Each side of a remote-control mower's welded frame needs a rail along the top of its side plate, 2,400 a year. It runs between the front and rear end plates, whose inner faces are 1,014 mm apart, and stiffens the frame against twist.

Measure from the front plate's inner face. Two 12 mm pivot pins cross the rail and the 4 mm side plate at 147 and 460 mm, 12.5 mm below the frame's top. Each takes up to 1,600 N along the rail. The rear pin's load acts 43 mm inboard of the side plate, so that pin is a cantilever. The front crank's bush turns 26 mm inboard of the side plate; stay clear of it.

Push-in cable clips for 6.5 mm holes go in from below at 137 and 337 mm. The mower works in rain and wet grass.

The rail has to resist twist and hold two cantilevered pins, which calls for a closed section with two walls some distance apart. Square tube, 25 × 25 × 2 mm in S235, gives both and stays 1 mm clear of the crank's bush. It needs only a saw and a drill.

The rear pin is the worse one. Its 1,600 N acts 19 mm inboard of the tube's inner wall, and the tube's outer wall holds the pin again 23 mm further out; the side plate's 12.6 mm hole is too wide to help. The inner wall therefore carries 1,600 × 42 / 23 = 2,900 N. On 2 × 12 mm that is 122 MPa, about half of the steel's yield.

The pivot holes are 12.2 mm and go through both walls, 12.5 mm down, on the tube's centreline. The clip holes pierce the lower wall only. The length is 1,013.8 mm, so the tube drops between the end plates with 0.2 mm to spare and is welded to them, which also closes its ends.

The part in CadQuery (millimetres):

```python
"""Rail. The front plate's inner face is at y = -457 and +y runs to the rear; z is up, from the tube's centreline."""

import cadquery as cq

PLATE = 3
FRONT = -460
BACK = 560
RAIL = 25
RAIL_WALL = 2
RAIL_R = 2.5
CLIP_YS = (-120, -320)
CLIP_HOLE = 6.5
PIVOT_YS = (-310, 3)
PIN = 12
RAIL_FROM, RAIL_TO = FRONT + PLATE, BACK - PLATE - 0.2


def square_bar(size, radius):
    return (
        cq.Workplane("XZ", origin=(0, RAIL_TO, 0))
        .rect(size, size)
        .extrude(RAIL_TO - RAIL_FROM)
        .edges("|Y")
        .fillet(radius)
    )


def square_tube():
    return square_bar(RAIL, RAIL_R).cut(square_bar(RAIL - 2 * RAIL_WALL, RAIL_R - RAIL_WALL))


clip_holes = cq.Workplane("XY").pushPoints([(0, y) for y in CLIP_YS]).circle(CLIP_HOLE / 2).extrude(-RAIL)
pivot_holes = (
    cq.Workplane("YZ").pushPoints([(y, 0) for y in PIVOT_YS]).circle((PIN + 0.2) / 2).extrude(RAIL, both=True)
)

result = square_tube().cut(clip_holes).cut(pivot_holes)
```
